In a five-pole busbar joint, this piece separates the earth pole from neutral and passes on the bolt's clamping force: 20 kN, for good, at up to 130 °C and 690 V.

Datum: bolt axis, midway between the two poles. z runs along the bolt, y along the run. Earth is centred at z = -13, neutral at +13. The copper plates facing us lie at z = ±6.5. They are 3 thick, 34 high, run from y = -42 to 40 and have 18 mm holes. Behind them, bars 7 x 30 drop in from above on the -y side, down to 15 below the axis, and end at y = -10. Spacers fill y = 10 to 36. Past y = 40 each plate carries on in line as a welded pack of copper leaves, 3 thick and 30 high, beyond our end.

The bolt's sleeve is 12 in diameter. The next insulator's face is at z = 19.5, receding to 22.5 at its top. An earth bracket starts at z = -17. Stay within y = ±47.5 and 29.5 above and below the axis. 10,000 a year.

A thermoplastic would creep under 20 kN at 130 °C and the bolt would go slack. So this is glass-filled polyester compound, BMC, which cures in a hot mould and keeps its thickness under load.

A web 4 mm thick, 92 long and 56.5 high parts the poles. On each side three bearers, 8 mm wide, fill the space to the copper. Over the spacer they carry about half the load at roughly 17 MPa.

Round the bolt, collars of 17.6 mm pass through the copper plates and reach z = ±12.7, so the sleeve is covered on this half of each pole.

Above the plates the faces recede by 3 mm in a curve of radius 20 and guide the bars in. Feet 15.2 mm below the axis stop them. Toward neutral the feet reach 18.8 mm, just short of the next insulator. Toward earth they end at 13.5, under the bar's middle and clear of the bracket. A roof covers the neutral slot where no bar enters.

The model, in CadQuery:

```python
"""Earth side insulator. The origin is the brief's, but here x lies along the run (the brief's y), y points up and z lies along the bolt, toward neutral."""

import math
import cadquery as cq

PRESS_DRAFT = 1.0  # thermoset mouldings
PITCH = 26
BAR_T = 7
BAR_H = 30
SLOT_PLAY = 0.2
OUTLET_Z = BAR_H / 2 + SLOT_PLAY
CONTACT_L, CONTACT_H, CONTACT_T, CONTACT_HOLE = 82, 34, 3, 18
CONTACT_WELD = 40
PAD = PITCH / 2 - BAR_T / 2 - CONTACT_T  # half the thickness of an insulator
INSULATOR_L, INSULATOR_TOP, INSULATOR_FOOT, INSULATOR_WEB, INSULATOR_R = 92, 27.5, -29, 4, 4
NOSE_RIBS, NOSE_LOW_RIB, NOSE_STEP = [(9, 1.8), (-1, 1.8)], (-11, 1.8), (-13, 6)  # y, thickness
NOSE_L, NOSE_RIB_R, RIM_W, RIM_H, LEAD_R = 3, 2.6, 4.5, 3.5, 20
ROOF_T, ROOF_START, INSULATOR_GAP, CONTACT_PLAY = 2.5, -9, 0.7, 0.4  # the insulators meet only through the contacts
BEARER_Y, BEARER_W, HUB_D, BOLT_COLLAR = (-12, 0, 12), 8, 28, PITCH / 2 - 0.3
EARTH_FOOT = 13.5
FRAME_W = 2.5
SLEEVE_HOLE = 12.5


def flat(z, up=1):
    return cq.Workplane(cq.Plane(origin=(0, 0, z), xDir=(1, 0, 0), normal=(0, 0, up)))


def lean(height):
    return height * math.tan(math.radians(PRESS_DRAFT))


def both_sides(x, y=0):
    return [(-x, y), (x, y)]


def prisms(size, places, z0, z1):
    """A boss or pocket at each place, round or rectangular, that narrows from z0 to z1."""
    up = 1 if z1 > z0 else -1
    plan = flat(z0, up).pushPoints([(x, up * y) for x, y in places])
    plan = plan.rect(*size) if isinstance(size, tuple) else plan.circle(size / 2)
    return plan.extrude(abs(z1 - z0), taper=PRESS_DRAFT)


def outline(points):
    """A flat outline; a third number rounds that corner."""
    if sum(a[0] * b[1] - b[0] * a[1] for a, b in zip(points, [*points[1:], points[0]])) < 0:
        points = points[::-1]
    blank = cq.Sketch().polygon([p[:2] for p in [*points, points[0]]])
    for p in points:
        if len(p) == 3:
            corner = cq.selectors.NearestToPointSelector((p[0], p[1], 0))
            blank = blank.vertices(corner).fillet(p[2]).reset()
    return blank


def mirrored(half):
    return [(-p[0], *p[1:]) for p in reversed(half)] + list(half)


def walls(points, z0, z1):
    """A body on an outline, that narrows from z0 to z1."""
    up = 1 if z1 > z0 else -1
    blank = outline([(x, up * y, *r) for x, y, *r in points])
    return flat(z0, up).placeSketch(blank).extrude(abs(z1 - z0), taper=PRESS_DRAFT)


MIDDLE = [(0, 0)]


def insulator_web(z0, z1):
    half = INSULATOR_L / 2
    return walls(mirrored([(half, INSULATOR_FOOT), (half, INSULATOR_TOP, INSULATOR_R)]), z0, z1)


def insulator_side(s, foot, root=0):
    """One face of an insulator, from the mould's parting at root: a frame, bearers and a collar for a contact plate, ribbed noses, and the feet that the bars stand on."""
    half, face = INSULATOR_L / 2, s * PAD
    inner, outer, heel = half - NOSE_L - FRAME_W, half - NOSE_L, CONTACT_L - CONTACT_WELD + CONTACT_PLAY
    top, sole, seat = INSULATOR_TOP - CONTACT_PLAY, -OUTLET_Z - RIM_W, -(CONTACT_H + CONTACT_PLAY) / 2

    side = cq.Workplane()
    for y, t in NOSE_RIBS + [NOSE_STEP if s > 0 else NOSE_LOW_RIB]:
        side = side.union(prisms((half - heel, t), both_sides((half + heel) / 2, y), root, face))
    side = (
        side.edges("|Y")
        .filter(lambda e: abs(e.Center().x) > half - NOSE_L / 2 and abs(e.Center().z - face) < 0.1)
        .fillet(NOSE_RIB_R)
    )
    side = side.union(walls(mirrored([(outer, top), (outer, sole), (inner, sole), (inner, top - RIM_W, 1)]), root, face))

    # The frame curves back at the top and leads the bars in.
    lead = [(0, face), (CONTACT_H / 2 + CONTACT_T, face, LEAD_R), (INSULATOR_TOP, s * RIM_H), (INSULATOR_TOP, 2 * face), (0, 2 * face)]
    side = side.cut(cq.Workplane("YZ").placeSketch(outline(lead)).extrude(half, both=True))

    return (
        side.union(prisms((outer + inner, BEARER_W), [(0, y) for y in BEARER_Y], root, face))
        .union(prisms(HUB_D, MIDDLE, root, face))
        .union(prisms(CONTACT_HOLE - CONTACT_PLAY, MIDDLE, face, s * BOLT_COLLAR))
        .union(prisms((2 * outer + 1, CONTACT_T), [(0, seat - CONTACT_T / 2)], root, face + (CONTACT_T if s > 0 else 0)))
        .union(prisms((half - heel, -OUTLET_Z - INSULATOR_FOOT), both_sides((half + heel) / 2, (INSULATOR_FOOT - OUTLET_Z) / 2), root, s * foot))
    )


reach, roof = PITCH - PAD - INSULATOR_GAP, (ROOF_START, INSULATOR_L / 2 - INSULATOR_R - ROOF_T)

plate = (
    insulator_web(0, -INSULATOR_WEB / 2)
    .union(insulator_web(0, INSULATOR_WEB / 2))
    .union(insulator_side(1, reach))
    .union(insulator_side(-1, EARTH_FOOT))
)
# A roof closes the slot behind the end of the next length's bar.
plate = plate.union(
    prisms((roof[1] - roof[0], ROOF_T), [(sum(roof) / 2, INSULATOR_TOP - ROOF_T / 2)], 0, PITCH - RIM_H - ROOF_T / 2 - INSULATOR_GAP)
)
plate = plate.cut(prisms(SLEEVE_HOLE + 2 * lean(PITCH), MIDDLE, -PITCH / 2, PITCH / 2))

result = plate
```
